A small stepper turns the iron's shaft through a toothed belt, and the belt is tensioned by shifting the motor. Design what the motor sits on.

Datum: the shaft's axis, on top of the fixed plate that carries your part; x toward the motor, y back. The motor stands upright above, its shaft pointing down, nominally at x = 32.5, y = 0. It is 42 mm square, with a 22 mm pilot and M3 threads 4.5 mm deep on a 31 mm square. The fixed plate has an opening there for the belt wheel, and M3 threads at (4, -4), (4, -25.5) and (46, -25.5). Washers are 7 mm across, and a key must reach these screws from above with the motor in place. A wall stands at y = 28. The belt needs 2 mm of adjustment along x and pulls with about 70 N at full torque. 300 a year.

Adjustment along x with the plate's own screws reached from above means a flat plate larger than the motor on two sides. It is 57 x 54 x 4 mm, laser-cut from 6061-T6, countersunk and anodised.

The motor's screws come from below, and the plate lies flat on its support, so their heads are countersunk. An M3 x 8 screw then enters the motor by 4 mm of its 4.5. The 22.3 mm hole centres the pilot and lets the belt wheel through.

Three slots, 5.4 mm long and 3.4 mm wide, give the 2 mm of travel. They lie left of the motor and in front of it; the closest washer clears the motor by 1 mm. To the wall behind, 5.5 mm remains.

Friction holds the setting. Three M3 screws at 1 kN each and a friction of 0.15 resist 450 N, well above the belt's pull.

The model, in build123d:

```python
"""R motor mount."""

from build123d import *

UP, DOWN = Vector(0, 0, 1), Vector(0, 0, -1)
BACK = Vector(0, 1, 0)
RIGHT = Vector(1, 0, 0)


def grid(us, vs):
    return [(u, v) for u in us for v in vs]


def both(v):
    return (-v, v)


def corners(u, v):
    return grid(both(u), both(v))


def around(centres, spots):
    return [(a + u, b + v) for a, b in centres for u, v in spots]


CLEAR = {3: 3.4, 4: 4.5, 5: 5.5, 6: 6.6, 8: 9}
SINK = {3: 6.72, 4: 8.96, 5: 11.2}
NEMA17, NEMA17_PILOT = corners(15.5, 15.5), 22
R_CENTRES = 32.5
R_MOUNT_T, R_MOUNT_SCREWS = 4, [(4, -4), (4, -25.5), (46, -25.5)]


def at(point, way):
    return Plane(point, x_dir=BACK if abs(Vector(way).X) > 0.01 else RIGHT, z_dir=way).location


def top(z, spots=((0, 0),)):
    return [at((x, y, z), UP) for x, y in spots]


def under(z, spots=((0, 0),)):
    return [at((x, y, z), DOWN) for x, y in spots]


CUT = Mode.SUBTRACT
HANGING = (Align.CENTER, Align.CENTER, Align.MAX)


def pads(places, width, length, height, radius, mode=Mode.ADD):
    """Rectangles with round corners that stand on the places."""
    with BuildSketch(*[Plane(p) for p in places]) as outline:
        RectangleRounded(width, length, radius)
    extrude(outline.sketch.faces(), amount=height, mode=mode)


def slots(places, length, width, depth, turn=0):
    with BuildSketch(*[Plane(p) for p in places]) as outline:
        SlotOverall(length, width, rotation=turn)
    extrude(outline.sketch.faces(), amount=-depth, mode=CUT)


def holes(places, d, depth):
    with Locations(*places):
        Cylinder(d / 2, depth, align=HANGING, mode=CUT)


def sink(places, d, rim):
    with Locations(*places):
        Cone(d / 2, rim / 2, (rim - d) / 2, align=HANGING, mode=CUT)


def countersunk(places, m, depth):
    holes(places, CLEAR[m], depth)
    sink(places, CLEAR[m], SINK[m])


motor = [(R_CENTRES, 0)]
with BuildPart() as p:
    pads(top(0, [(25, -4.5)]), 57, 54, R_MOUNT_T, 3)
    holes(top(R_MOUNT_T, motor), NEMA17_PILOT + 0.3, R_MOUNT_T)
    countersunk(under(0, around(motor, NEMA17)), 3, R_MOUNT_T)
    slots(top(R_MOUNT_T, R_MOUNT_SCREWS), 5.4, CLEAR[3], R_MOUNT_T)  # 2 mm to tension the belt

result = p.part
```
